A patrol robot turns its head and its camera arm on two identical upright bearings, and this is the rotating shaft in each, six a year in all. With heights taken from the top of the mounting plate, it runs in two ball bearings of 40 mm bore at -20 to -8 and 30 to 42, with a loose spacer between their inner rings, and is driven with up to 6 N m by a belt pulley of 40 mm bore at -40 to -20, below which sits a 2 mm sensor flag. The part it turns rests on a face at 55, centres on a 36 mm pilot and has six 4.5 mm holes on a 60 circle, with a 4.2 mm dowel hole on the same circle midway between two of them; cables with their plugs need a 25 mm passage up the middle, and the arm can bring 72 N m of bending.

Cables set the inside and bearings the outside: a 28 mm bore in a 40 mm shaft leaves a 6 mm wall. Under 72 N m that section, 4,775 mm³, sees 15 MPa, so 6061-T6 is ample and lighter than steel. I turn it from bar.

At 42 mm the shaft steps up to 45 and bears on the upper inner ring. An M40 x 1.5 thread at the lower end takes a shaft nut, which draws flag, pulley, both inner rings and spacer up against that step. One nut therefore holds everything.

A flat, milled 18.5 mm from the axis, runs from the lower end up to -21. The pulley's set screw bears on it and the flag's hole matches it, so neither can slip round. The wall there is still 4.5 mm.

On top, a flange 72 across and 10 thick has six M4 threads and one 4 mm dowel hole. The dowel lets the turned part go on in only one position.

The model, in build123d:

```python
"""Spindle."""

import math
from build123d import *

FAR = 1600  # longer than any piece


def circle(count, diameter, first=0, u=0, v=0):
    return [(u + diameter / 2 * math.cos(turn), v + diameter / 2 * math.sin(turn)) for k in range(count) for turn in [math.radians(first + 360 * k / count)]]


CLEAR = {3: 3.4, 4: 4.5, 5: 5.5, 6: 6.6, 8: 9, 10: 11}  # ISO 273
RIB = 3
RIB_X = 187
WHEEL_W = 40
TRACK = 500
RIM_D = 120
RIM_LIP = 2
AXLE_D = 20
AXLE_FIT = 19.98
MOTOR_X = 105
MITRE_BACK = 50
MITRE_LENGTH = 28
UNIT_RING = (2, 33)
SHIM = 0.5
HUB_X, HUB_L = RIB_X + RIB + UNIT_RING[1], 32
SHOULDER_X = (RIB / 2 + UNIT_RING[1] + 1, MOTOR_X + MITRE_BACK - MITRE_LENGTH)
AXLE_X = (4, HUB_X + HUB_L - 1)
SPACER_L = RIB_X + RIB + UNIT_RING[0] - MOTOR_X - MITRE_BACK - SHIM
RIM_Z = (TRACK / 2 - WHEEL_W / 2 - HUB_X, TRACK / 2 + WHEEL_W / 2 - HUB_X)
ROD_D = 10
ROD_L = 286
PIN_D = 10
CASTOR_RIB_X = 50
SPRING_D = 50
SPRING_WIRE = 4.8
SEAT_T, SEAT_H, SEAT_NOSE = 3, 18, 16
ROLLER_X = 235
ROLLER_SLEEVE = 22
TIE_BAR_D = 18
ROLLER_SPACER_L = ROLLER_X - ROLLER_SLEEVE / 2 - RIB_X - RIB
RUNNER_T = 6
STUD_D = 10
STUD_H = 10
BALL_BORE, BALL_D, BALL_W = 40, 62, 12  # 6908
BALL_SEAT = BALL_D - 0.02
HOUSING_Z = (-20, 42)
HOUSING_D = 72
HOUSING_FLANGE = (100, 6)
BALL_GAP = HOUSING_Z[1] - HOUSING_Z[0] - 2 * BALL_W
SPINDLE_Z, SPINDLE_BORE, SPINDLE_PILOT, SPINDLE_FLAT = (-54, 55), 28, 36, 18.5
SPINDLE_THREAD = (-41, 1.5)  # M40 ends here; pitch
FLANGE_D, FLANGE_T, FLANGE_BOLTS = 72, 10, 60
DOWEL_AT = (0, -FLANGE_BOLTS / 2)
STOP_D = 12
STOP_L = 74
STOP_FOOT = (20, 44)


def block(x, y, z):
    """A box between two values on each axis."""
    return Solid.make_box(*(abs(b - a) for a, b in (x, y, z)), Plane((min(x), min(y), min(z))))


def prism(sketch, plane, start, end):
    """A sketch laid on a plane and drawn out from start to end along the plane's normal."""
    with BuildPart() as part:
        extrude(plane.offset(start) * sketch, end - start, dir=plane.z_dir)
    return part.part


def turned(profile):
    """A profile of (r, z) revolved about Z."""
    with BuildPart() as part:
        with BuildSketch(Plane.XZ):
            Polygon(*profile, align=None)
        revolve(axis=Axis.Z)
    return part.part


def pins(points, diameter, start=-FAR, end=FAR, plane=Plane.XY):
    """Cylinders at points of a plane: bosses when added, holes when taken away."""
    with BuildSketch() as circles:
        with Locations(*points):
            Circle(diameter / 2)
    return prism(circles.sketch, plane, start, end)


def stepped(start, *steps, lead=0.5):
    """A profile (r, z) from start through (diameter, end) steps, chamfered by lead at both ends; a bore takes a negative lead."""
    points, z = [], start
    for diameter, end in steps:
        points += [(diameter / 2, z), (diameter / 2, end)]
        z = end
    (first, _), (last, _) = points[0], points[-1]
    return [(first - lead, start), (first, start + abs(lead)), *points[1:-1], (last, z - abs(lead)), (last - lead, z)]


PIN_L = 2 * CASTOR_RIB_X
LIP_D, RIM_END = RIM_D + 2 * RIM_LIP, RIM_Z[1] + RIM_LIP
PROFILES = {  # outside, bore
    "axle": (stepped(AXLE_X[0], (AXLE_FIT, SHOULDER_X[0]), (25, SHOULDER_X[1]), (AXLE_FIT, AXLE_X[1]), lead=1), None),
    "axle spacer": (stepped(0, (28, SPACER_L)), stepped(0, (AXLE_D + 0.2, SPACER_L), lead=-0.5)),
    "wheel hub": (stepped(0, (30, RIM_Z[0] - RIM_LIP), (LIP_D, RIM_Z[0]), (RIM_D, RIM_Z[1]), (LIP_D, RIM_END)), stepped(0, (AXLE_D, HUB_L), (RIM_D - 10, RIM_END), lead=-0.5)),
    "castor pin": (stepped(0, (PIN_D, PIN_L)), None),
    "tie bar": (stepped(0, (TIE_BAR_D, 2 * RIB_X)), None),
    "roller spacer": (stepped(0, (TIE_BAR_D, ROLLER_SPACER_L)), [(4.2, 0), (4.2, ROLLER_SPACER_L)]),
    "release rod": (stepped(0, (ROD_D, ROD_L), lead=1), None),
    "spring seat": (stepped(0, (SPRING_D + 1, SEAT_T), (SPRING_D - 2 * SPRING_WIRE - 1, SEAT_T + SPRING_WIRE), (SEAT_NOSE, SEAT_H)), None),
    "battery stud": (stepped(0, (STUD_D, RUNNER_T + 0.3), (18, STUD_H)), [(CLEAR[5] / 2, 0), (CLEAR[5] / 2, STUD_H)]),
    "stop post": (stepped(0, STOP_FOOT, (STOP_D, STOP_L)), None),
    "bearing spacer": (stepped(0, (46, BALL_GAP)), stepped(0, (BALL_BORE + 0.2, BALL_GAP), lead=-0.5)),
    "turntable housing": (stepped(HOUSING_Z[0], (HOUSING_D, 0), HOUSING_FLANGE, (HOUSING_D, HOUSING_Z[1]), lead=1),
                          stepped(HOUSING_Z[0], (BALL_SEAT, HOUSING_Z[0] + BALL_W), (BALL_D - 5, HOUSING_Z[1] - BALL_W), (BALL_SEAT, HOUSING_Z[1]), lead=-0.5)),
    "spindle": (stepped(SPINDLE_Z[0], (BALL_BORE, SPINDLE_THREAD[0]), (BALL_BORE - 2.2, SPINDLE_THREAD[0] + 4), (BALL_BORE, HOUSING_Z[1]), (45, SPINDLE_Z[1] - FLANGE_T),
                        (FLANGE_D, SPINDLE_Z[1]), (SPINDLE_PILOT, SPINDLE_Z[1] + 2.5), lead=1), stepped(SPINDLE_Z[0], (SPINDLE_BORE, SPINDLE_Z[1] + 2.5), lead=-1))}


def blank(name):
    outside, inside = PROFILES[name]
    return turned(outside + (inside or [(0, outside[0][1]), (0, outside[-1][1])])[::-1])


with BuildPart() as part:
    add(blank("spindle"))
    add(block((-20, 20), (-30, -SPINDLE_FLAT), (-FAR, HOUSING_Z[0] - 1)), mode=Mode.SUBTRACT)
    add(pins(circle(6, FLANGE_BOLTS) + [DOWEL_AT], 4), mode=Mode.SUBTRACT)

result = part.part
```
